- Carries a robot's wrist and twists on the elbow. Datum: twist axis as x, from the elbow axis; z across.
- Elbow: front face x = 48. Reducer output Ø60, ending at x = 52, eight M4 on a 46 circle, Ø4 pin hole at 23 mm, cable sleeve Ø23.2. A stop pin, Ø6 × 6, sits at 48 mm radius; travel ±160°.
- Wrist: 76 wide, bending ±120° about a cross axis at x = 250, sweeping a 90 mm radius. A Ø72 hand adapter, 80 to 97 mm from that axis, swings with it. A groove in the wrist's +z side, at 40 mm radius with a pad at each end, takes a Ø6 stop pin that stands 6 mm out of the fork at x = 290.
- Wrist reducer: spigot Ø50, flange Ø66 seated at z = −50, six M3 on a 59 circle. Opposite: bearing Ø65 × 7, from z = 44.
- Inside: a motor 38 square, 80 long, lying across at (126, −22), belted to the wrist 126 mm away.
- M16 hand socket on top, two M12 air couplings below.
- Peaks: 56 N m twist, 28 N m bend. 600 a year.

The wrist wants support on both sides and the motor wants a room behind it, so the link is a box that ends in a fork. It is 259 mm long and 108 wide, and tapers from 116 to 92 mm in height. Sand-cast A356-T6 makes box and fork together around one core. The cheeks are 14 mm thick and 80 mm apart, which leaves 2 mm beside the wrist, and are bored in line.

The motor room is open on one side for the harness and has a milled window for the motor in the other. The root's eight screws can only be driven from the front, so the wall between room and fork has a 56 mm opening. That passes screw heads on a 46 mm circle.

The gap's floor is at x = 158, 92 mm from the bend axis, just outside the wrist's sweep. The hand adapter reaches further out, so the fork's lips are scooped away above and below; otherwise it would strike them at a bend of 118°, short of the wrist's 120°. The scoops let it swing on to 125°, where the stop pads are squeezed.

The model, in CadQuery:

```python
"""Forearm."""

import math
import cadquery as cq

FORE_L = 250
TRAVEL = {"J4": (-160, 160)}
OVERRUN = 1  # degree from a software limit to its stop
ORIGIN_D, ORIGIN_AT = 6, {"J4": (45, 35), "J5": (50, 20)}
DRAFT, STOCK, CAST_R = 1.2, 2, 3  # castings: draft, machining stock, fillets
LEAD_IN = 0.5
GAP = 1  # between two links
PITCH = {3: 0.5, 4: 0.7, 5: 0.8, 6: 1, 8: 1.25, 12: 1, 14: 1, 16: 1.5}
CLEAR = {3: 3.4, 4: 4.5, 5: 5.5, 6: 6.6, 8: 9}
DIAMOND_SHANK = {4: 5, 6: 7}
SIZE_20 = {"bore": 24, "out": 60, "out_pcd": 46, "out_screw": 4}
NOSE, SEAL_W, PILOT, HUB_WALL = 6, 8, 3, 9
SEAT_WALL = NOSE + SEAL_W
OUT_Z = SEAT_WALL + GAP + PILOT
SLEEVE_PLAY = 0.8
BELT_PITCH = 3
MINI_FLANGE = 66
MINI_PCD = 59
MINI_BODY = 50
J5_OUT_Z = 15
J5_TEETH = 22
J5_BELT_TEETH = 106
J5_BELT_SLOPE = 10
POSTS = {"J4": {"d": 6, "shank": 6}, "J5": {"d": 6, "shank": 6}}
PAD_PRESS = 0.1
STOPS = {
    "J4": {"radius": 48, "angle": 105, "width": 7, "depth": 5.5, "pad": 10},
    "J5": {"radius": 40, "angle": 0, "width": 7, "depth": 4.5, "pad": 10},
}
BRACKET_W = 18
BRACKET_FOOT = 38
BRACKET_HOLES = [(33, -5), (33, 5)]
TABLE_T = PILOT + HUB_WALL
ELBOW_FRONT = 48
FORE_ROOT, FORE_WAIST, FORE_TIP = (ELBOW_FRONT + GAP, 58), (185, 56), (308, 46)  # x, half height
FORE_HALF = 54
FORK_HALF = 40
TIP_R = 32
FORK_X, FORK_FLAT, FORK_LIP, FORE_WALL, WINDOW_D = 158, 32, 179, 7, 56
FLANK_SCREWS = [(182, -49), (182, 49)]
FORE_SCREWS = [(72, -49), (72, 49), *FLANK_SCREWS, (302, 0)]
FORE_TIE_AT = (118, 1, -44)
CLIP_AT = (188, 8)
LOOP_TIE_AT = (190, -33)
SCOOP_X, SCOOP_D, SCOOP_DEPTH = 165, 76, 20  # the fork's lips are relieved for the hand adapter, until J5's stop pads are fully squeezed
HAND_SOCKET_X, SPOT_FACE_D, SPOT_FACE_DEPTH = 73, 23, 2.5
COUPLING_X = (76, 96)
COUPLING_Z = -28
COUPLING_THREAD = 12
J5_SLOTS = [(-28, -10), (-28, 10), (-12, -28), (14, -28)]
TENSION_X = 40
TENSION_HOLES = [(18, 0), (26, 0)]
WRIST_HALF = 38
BEARING = (50, 65, 7)
BEARING_Z = 44
BEARING_FIT = (-0.02, -0.025)
FLIP = cq.Location((0, 0, 0), (1, 0, 0), 180)
CENTRE = [(0, 0)]


def at(x, y=0, z=0):
    return cq.Location(cq.Vector(x, y, z))


def turn(angle):
    return cq.Location((0, 0, 0), (0, 0, 1), angle)


def polar(radius, angle):
    return radius * math.cos(math.radians(angle)), radius * math.sin(math.radians(angle))


def bolt_circle(pcd, count, first=0):
    return [polar(pcd / 2, first + 360 * k / count) for k in range(count)]


def facing(origin, out, x_dir=(1, 0, 0)):
    """A frame on a face, with z pointing out of the metal."""
    return cq.Plane(origin, x_dir, out).location


def faced(name, frame, length, width, stock=STOCK):
    return (name, "face", frame * at(0, 0, stock), CENTRE, (length, width), stock)


def turned(profile):
    """A body of revolution about z through (diameter, z) points."""
    return cq.Workplane("XZ").polyline([(d / 2, z) for d, z in profile]).close().revolve(360, (0, 0, 0), (0, 1, 0))


def removed(kind, d, depth):
    """The metal that one feature takes away."""
    if kind == "face":
        return cq.Workplane("XY").rect(*d).extrude(-depth)
    if kind == "pocket":
        length, width, radius = d
        return cq.Workplane("XY").rect(length, width).extrude(-depth).edges("|Z").fillet(radius)
    if kind == "tap":
        core, drilled = d - PITCH[d], depth + 2.5 * PITCH[d]
        return turned([(0, 0), (d, 0), (d, -depth), (core, -depth), (core, -drilled), (0, -drilled - 0.3 * core)])
    if kind == "ream":
        return turned([(0, 0), (d, 0), (d, -depth), (d - 0.2, -depth), (d - 0.2, -depth - 1), (0, -depth - 1 - 0.3 * (d - 0.2))])
    if kind == "bore":
        return turned([(0, 0), (d + 2 * LEAD_IN, 0), (d, -LEAD_IN), (d, -depth), (0, -depth)])
    return turned([(0, 0), (d, 0), (d, -depth), (0, -depth - 0.3 * d * (kind == "drill"))])


def machine(body, cuts):
    """Takes a list of features (name, kind, frame, points, size, depth) out of a body."""
    for _, kind, frame, points, size, depth in cuts:
        tool = removed(kind, size, depth).val()
        for x, y in points:
            body = body.cut(cq.Workplane(obj=tool.moved(frame * at(x, y))))
    return body


def outline(corners):
    """A polygon through (x, y, corner radius) points, counter-clockwise."""
    face = cq.Face.makeFromWires(cq.Wire.makePolygon([cq.Vector(x, y, 0) for x, y, _ in corners], close=True))
    for x, y, radius in corners:
        if radius:
            corner = min(face.Vertices(), key=lambda v: (v.Center() - cq.Vector(x, y, 0)).Length)
            face = face.fillet2D(radius, [corner])
    return face


def mirrored(half):
    """The corners of an outline that is symmetric about x, from those of its upper half."""
    return [(x, -y, r) for x, y, r in half] + half[::-1]


def drafted(shape, start, end, edge=0, draft=DRAFT):
    """An outline drawn from z = start to z = end, narrowing by the draft, with its far edge rounded."""
    body = cq.Workplane(obj=shape).extrude(abs(end - start), taper=draft)
    if edge:
        body = body.faces(">Z").edges().fillet(edge)
    if end < start:
        body = body.mirror("XY")
    return body.translate((0, 0, start))


def parted(shape, half, edge=0):
    """An outline drawn to both sides of the parting plane z = 0."""
    return drafted(shape, 0, half, edge).union(drafted(shape, 0, -half, edge))


def output_seat(joint, unit, seat):
    """The pilot, cable hole, screw holes and dowel hole of the link on a hollow unit's output."""
    face = seat * at(0, 0, OUT_Z) * FLIP
    return [
        (f"{joint} output pilot", "bore", face * at(0, 0, PILOT), CENTRE, unit["out"], PILOT),
        (f"{joint} sleeve hole", "mill", face, CENTRE, unit["bore"] - SLEEVE_PLAY + 0.2, HUB_WALL + 4),
        (f"{joint} output screws", "drill", face, bolt_circle(unit["out_pcd"], 8, 22.5), CLEAR[unit["out_screw"]], HUB_WALL + 1),
        (f"{joint} dowel", "ream", face, [(-unit["out_pcd"] / 2, 0)], 4, DIAMOND_SHANK[4]),
    ]


CABLE_SIDE, BELT_SIDE = at(0, 0, FORE_HALF), at(0, 0, -FORE_HALF) * FLIP
J5_CENTRES = (J5_BELT_TEETH - J5_TEETH) * BELT_PITCH / 2  # two equal pulleys
J5_SINK = FORE_HALF - (WRIST_HALF - PILOT + J5_OUT_Z)
J5_LINE = BELT_SIDE * at(FORE_L) * turn(-J5_BELT_SLOPE)
J5_SEAT = J5_LINE * at(0, 0, -J5_SINK)
J5_MOTOR = J5_LINE * at(-J5_CENTRES)
FORE_TOP, FORE_UNDER = [facing((0, side * FORE_ROOT[1], 0), (0, side, 0)) for side in (1, -1)]
COUPLINGS = [(x, COUPLING_Z) for x in COUPLING_X]
FORE_BRACKET = at(*FORE_TIE_AT) * turn(90)
ROOT_INSIDE = FORE_ROOT[0] + TABLE_T
J4_OUTPUT = facing((ELBOW_FRONT - SEAT_WALL, 0, 0), (1, 0, 0), (0, 0, 1))
ROOT = J4_OUTPUT * at(0, 0, SEAT_WALL + GAP)
J4_STOP = STOPS["J4"]
J4_BEYOND = OVERRUN + math.degrees((POSTS["J4"]["d"] / 2 + J4_STOP["pad"] / 2) / J4_STOP["radius"])
J4_FIRST = TRAVEL["J4"][0] - J4_STOP["angle"] - J4_BEYOND
J4_LAST = TRAVEL["J4"][1] - J4_STOP["angle"] + J4_BEYOND
J5_POST = CABLE_SIDE * at(FORE_L) * at(*polar(STOPS["J5"]["radius"], STOPS["J5"]["angle"]))
FOREARM_CUTS = [
    faced("cable side", CABLE_SIDE * at(178), 280, 130),
    ("bearing seat", "bore", CABLE_SIDE, [(FORE_L, 0)], BEARING[1] + BEARING_FIT[1], FORE_HALF - BEARING_Z),
    ("ring passage", "mill", at(FORE_L, 0, BEARING_Z), CENTRE, BEARING[1] - 4, BEARING_Z - FORK_HALF + 2),
    ("root screw seat", "pocket", CABLE_SIDE, [(ROOT_INSIDE + 11, 0)], (22, 72, 10), FORE_HALF + 30),
    ("bracket pad", "pocket", FORE_BRACKET * at(0, 0, 3), [(BRACKET_FOOT / 2, 0)], (BRACKET_FOOT + 10, BRACKET_W + 8, 10), 3),
    ("cover and clip threads", "tap", CABLE_SIDE, [*FORE_SCREWS, CLIP_AT, LOOP_TIE_AT], 3, 8.5),
    ("stop pin hole", "ream", J5_POST, CENTRE, POSTS["J5"]["shank"], FORE_HALF - FORK_HALF + 2),
    # A pin through an origin hole and its match in the neighbouring link holds the axis while its encoder is zeroed.
    ("J5 origin hole", "ream", CABLE_SIDE * at(FORE_L), [ORIGIN_AT["J5"]], ORIGIN_D, FORE_HALF - FORK_HALF + 2),
    faced("belt side", BELT_SIDE * at(178), 280, 130),
    ("J5 flange seat", "mill", J5_LINE, CENTRE, MINI_FLANGE + 1, J5_SINK),
    ("J5 reducer and seal bore", "bore", J5_SEAT, CENTRE, MINI_BODY, 12),
    ("motor window", "pocket", J5_MOTOR, CENTRE, (46, 42, 6), 17),
    ("J5 flange threads", "tap", J5_SEAT, bolt_circle(MINI_PCD, 6, 30), 3, 7),
    ("motor plate threads", "tap", J5_MOTOR, J5_SLOTS, 4, 15),
    ("tension block threads", "tap", J5_MOTOR * at(TENSION_X), TENSION_HOLES, 3, 8),
    ("bracket threads", "tap", FORE_BRACKET * at(0, 0, -FORE_HALF - FORE_TIE_AT[2]) * FLIP, BRACKET_HOLES, 3, 14),
    ("cover threads", "tap", BELT_SIDE, FORE_SCREWS, 3, 8.5),
    faced("root", ROOT * FLIP, 124, 128, 4),
    *output_seat("J4", SIZE_20, J4_OUTPUT),
    ("stop pad pockets", "mill", ROOT * FLIP, [polar(J4_STOP["radius"], angle) for angle in (J4_FIRST, J4_LAST)], J4_STOP["pad"] - PAD_PRESS, J4_STOP["depth"]),
    ("J4 origin hole", "ream", ROOT * at(*ORIGIN_AT["J4"]) * FLIP, CENTRE, ORIGIN_D, 17),
    *[("relief for the hand", "mill", side, [(SCOOP_X + SCOOP_D / 2, 0)], SCOOP_D, SCOOP_DEPTH) for side in (FORE_TOP, FORE_UNDER)],
    ("hand socket seat", "mill", FORE_TOP, [(HAND_SOCKET_X, 0)], SPOT_FACE_D, SPOT_FACE_DEPTH),
    ("hand socket thread", "tap", FORE_TOP, [(HAND_SOCKET_X, 0)], 16, 19),
    ("air couplings' seat", "pocket", FORE_UNDER, [(sum(COUPLING_X) / 2, COUPLING_Z)], (COUPLING_X[1] - COUPLING_X[0] + SPOT_FACE_D, SPOT_FACE_D, 10), SPOT_FACE_DEPTH),
    ("air coupling threads", "tap", FORE_UNDER, COUPLINGS, COUPLING_THREAD, 18),
]


def forearm_skin():
    """The forearm as cast, without its core. It parts on z = 0."""
    shape = outline(mirrored([(FORE_ROOT[0] - 3, FORE_ROOT[1], 4), (*FORE_WAIST, 300), (*FORE_TIP, TIP_R)]))
    return parted(shape, FORE_HALF + STOCK)


def forearm_core():
    """The motor room, the driver window in its front wall and the gap of the fork."""
    high, front, rear = FORE_WAIST[1] - 5, FORK_X - FORE_WALL, ROOT_INSIDE + STOCK
    room = outline(mirrored([(rear, high - 8, 6), (FORE_SCREWS[0][0] + 6, high - 8, 6), (FORE_SCREWS[0][0] + 14, high, 6), (front + 14, high, 6), (front, FORK_FLAT + 2, 6)]))
    edge = FORE_ROOT[1] + 6
    gap = outline(mirrored([(FORK_X, FORK_FLAT, 10), (FORK_LIP + 1, FORE_ROOT[1] - 2, 6), (FORK_LIP + 1, edge, 0), (FORE_TIP[0] + 5, edge, 0)]))
    window = cq.Workplane("YZ", origin=(front - 5, 0, 0)).circle(WINDOW_D / 2).extrude(FORE_WALL + 10)
    return (
        drafted(room, FORE_HALF + STOCK, FORE_TIE_AT[2] + STOCK, CAST_R, 1)
        .union(parted(gap, FORK_HALF, CAST_R))
        .union(window)
    )


def stop_groove():
    """The groove of J4's stop post, which ends in the pad pockets."""
    inner = J4_STOP["radius"] - J4_STOP["width"] / 2
    outer = J4_STOP["radius"] + J4_STOP["width"] / 2
    middle = (J4_FIRST + J4_LAST) / 2
    return (
        cq.Workplane(cq.Plane(ROOT * FLIP))
        .moveTo(*polar(outer, J4_FIRST))
        .threePointArc(polar(outer, middle), polar(outer, J4_LAST))
        .lineTo(*polar(inner, J4_LAST))
        .threePointArc(polar(inner, middle), polar(inner, J4_FIRST))
        .close()
        .extrude(-J4_STOP["depth"])
    )


forearm = forearm_skin().cut(forearm_core())
forearm = machine(forearm, FOREARM_CUTS)
forearm = forearm.cut(stop_groove())

result = forearm
```
